Three suspension members on each robot, flat steel arms 15 mm thick standing on edge, need a bearing housing at their pivot, which makes 900 housings a year. The housing is centred on the arm's thickness and becomes one piece with it; it holds two bushes with 25 mm seats, pressed in 18 mm deep from either end, whose 2.8 mm flanges must turn freely between fork cheeks 56 mm apart, and the arm's lower edge runs 31 mm below the pivot axis. It passes on 3.7 kN across the axis and a tilting moment of 190 N m while the arm swings by 3 degrees each way.

S355 welds readily to the arm, so the hub is a plain length of 40 mm bright bar, faced and drilled. At 50 mm long, with both flanges, it fills 55.6 of the 56 mm between the cheeks and leaves 0.4 mm of float. The length also sets the bushes as far apart as the fork allows, which keeps the forces from the tilting moment low.

The 7.5 mm wall backs the pressed bushes. The 40 mm outside leaves 11 mm of arm below the hub. It stands 17.5 mm proud of the arm on each side, which gives room for a fillet weld all round. A 1 mm chamfer at one end leads it into the arm's hole.

Welding pulls the bore out of round. It is therefore drilled 0.5 mm small and reamed to 25 mm only after the hub is in the arm, so both bush seats come out in line.

The model, in CadQuery:

```python
"""Pivot hub."""

import cadquery as cq

HUB_D = 40
HUB_L = 50
BUSH_D = 25

result = (
    cq.Workplane("XY")
    .circle(HUB_D / 2)
    .circle(BUSH_D / 2)
    .extrude(HUB_L / 2, both=True)
    .faces(">Z")
    .edges(cq.selectors.RadiusNthSelector(-1))
    .chamfer(1)
)
```
